A sonar head hangs in a well under a survey boat. This part closes the well's roof and carries the head. Datum: centre of the roof opening, x across, y along, mm.

- Roof: opening 176 × 48; six M6 threads at x = −96, 0, 96 and y = ±42. A foam seal and 10 mm spacers keep a 4 mm gap. The well is about 235 × 125 there.
- Below: two 20 mm posts at (±55, 0), each held by an M8 screw from above with a 14 mm bonded seal.
- The sonar's lead passes up through a feed-through with an M12 thread and an 18 mm hexagon flange.
- Above, inside the opening: an inertial sensor, flange 54 × 40, two M3 screws 46 apart. It must move as one with the sonar.

The boat may push the sonar's face, 223 mm below, against an obstacle with 100 N. Wet below, dry above. 60 a year.

The sensor has to follow the head, so stiffness matters more than strength. I take 7.94 mm aluminium plate, 218 × 108. A push of 100 N at 223 mm makes 22 N m, half of it to each side of the posts' line. Across that line 182 mm of metal remain, with a modulus of 1,910 mm³: under 6 MPa on average, and still low if the metal beside the posts takes most of it.

Everything on top must pass the 48 mm opening, so it stands in one row. The sensor sits at x = −13, between the feed-through at x = 32 and the post's screw at x = −55.

Each hole is a possible leak. The sensor's M3 threads are therefore blind, 5.3 mm deep, with 0.9 mm left under the drill's point. The six M6 holes lie outside the opening.

The outline is cut by laser. The holes that seals lie on are drilled for a clean edge. The plate is left bare, so it needs a rinse after harbour water.

CAD program (build123d, mm):

```python
"""Sonar plate."""

from build123d import *

CUT = Mode.SUBTRACT
SIDES = (-1, 1)  # starboard, port
CLEAR = {3: 3.4, 4: 4.5, 5: 5.5, 6: 6.6, 8: 9}
PITCH = {3: 0.5, 4: 0.7, 5: 0.8, 6: 1, 8: 1.25, 12: 1.5, 16: 1.5}
WELL_BOLTS = [(x, y) for x in (-96, 0, 96) for y in (-42, 42)]
GLAND_HOLE = 12.2
SONAR_POST_X = 55
SONAR_PLATE, SONAR_PLATE_T = (218, 108, 14), 7.94  # under the well's moulded roof
SONAR_FEED_X = 32
INERTIAL_X = -13
INERTIAL_PITCH = 46


def half(*points):
    """The half section, (radius, z), of something round."""
    with BuildSketch(Plane.XZ) as sketch:
        Polygon(*points, align=None)
    return sketch.sketch


def grid(pitch_x, pitch_y, middle=(0, 0)):
    return sorted({(middle[0] + a * pitch_x / 2, middle[1] + b * pitch_y / 2) for a in SIDES for b in SIDES})


SONAR_PLATE_HOLES = [(CLEAR[6], WELL_BOLTS), (CLEAR[8], grid(2 * SONAR_POST_X, 0)), (GLAND_HOLE, [(SONAR_FEED_X, 0)])]
INERTIAL_SCREWS, INERTIAL_TAP = grid(INERTIAL_PITCH, 0, (INERTIAL_X, 0)), 5.3


def tap_hole(d, depth):
    """A blind tapped hole under z = 0: thread, two pitches of core hole, the drill's point."""
    core, end = (d - PITCH[d]) / 2, -depth - 2 * PITCH[d]
    return Solid.revolve(half((0, 0), (d / 2, 0), (d / 2, -depth), (core, -depth), (core, end), (0, end - 0.6 * core)).face(), 360, Axis.Z)


with BuildPart() as part:
    with BuildSketch():
        RectangleRounded(*SONAR_PLATE)
        for d, spots in SONAR_PLATE_HOLES:
            with Locations(*spots):
                Circle(d / 2, mode=CUT)
    extrude(amount=SONAR_PLATE_T)
    with Locations(*[(*p, SONAR_PLATE_T) for p in INERTIAL_SCREWS]):  # blind, so that no water comes up
        add(tap_hole(3, INERTIAL_TAP), mode=CUT)

result = part.part
```
